Inside a robot's cast base, a wall at least 24 mm thick parts the connector box from the open underside. The cables cross it through an as-cast opening, 200 mm wide and 140 mm high with 30 mm corner radii. Eight leads pass: three of 12 mm, three of 9 mm, one of 8 mm and one of 5 mm. Beyond the wall the bundle twists as the robot turns, and tugs lightly at them. Close the opening round the leads against dust and splashing water, with nothing projecting into the box. The yearly need is 1,500, one per robot.

The opening is rough and varies from casting to casting, so the seal has to adapt to it. A block of closed-cell foam pressed into the opening does this without a machined seat or screws.

It is cut 218 x 158 mm, 9 mm larger than the opening on every side, with 39 mm corners so that the excess is even all round. That squeeze holds it in place. At 20 mm thick it stays within the wall and has enough depth not to tip when the leads tug.

The leads lie in one row at 18 mm pitch. Each hole is 1 mm smaller than its lead, so the foam grips it, and at least 7 mm of foam remains between neighbours.

The outline is laser cut. The holes are cored in a jig, which keeps them straight through the thick foam.

The part in OpenSCAD (millimetres):

```openscad
// Harness seal. The origin lies 56 above the centre of the opening; y points up, and z toward the connector box.

$fn = 192;
eps = 1;

HARNESS_WAY = [200, 140, 30, 0, -56];  // width, height, corner radius, x, y
SEAL_T = 20;  // the foam wall between the connector box and the open foot of the base
SEAL_GRIP = 9;
// the leads that pass through the seal: the power lead of each of the robot's six axes, and two more
LEAD_D = [12, 12, 12, 9, 9, 9, 5, 8];  // axes 1 to 6, earth, data
SEAL_WAYS = [for (k = [0 : len(LEAD_D) - 1]) [18 * k - 72, -50]];

module oblong(w, h, r, x = 0, y = 0) {
    translate([x, y])
        offset(r = r)
            square([w - 2 * r, h - 2 * r], center = true);
}

module seal() {
    difference() {
        linear_extrude(SEAL_T)
            oblong(HARNESS_WAY[0] + 2 * SEAL_GRIP, HARNESS_WAY[1] + 2 * SEAL_GRIP,
                   HARNESS_WAY[2] + SEAL_GRIP, HARNESS_WAY[3], HARNESS_WAY[4]);

        for (k = [0 : len(LEAD_D) - 1])
            translate([SEAL_WAYS[k][0], SEAL_WAYS[k][1], -eps])
                cylinder(d = LEAD_D[k] - 1, h = SEAL_T + 2 * eps);
    }
}

seal();
```
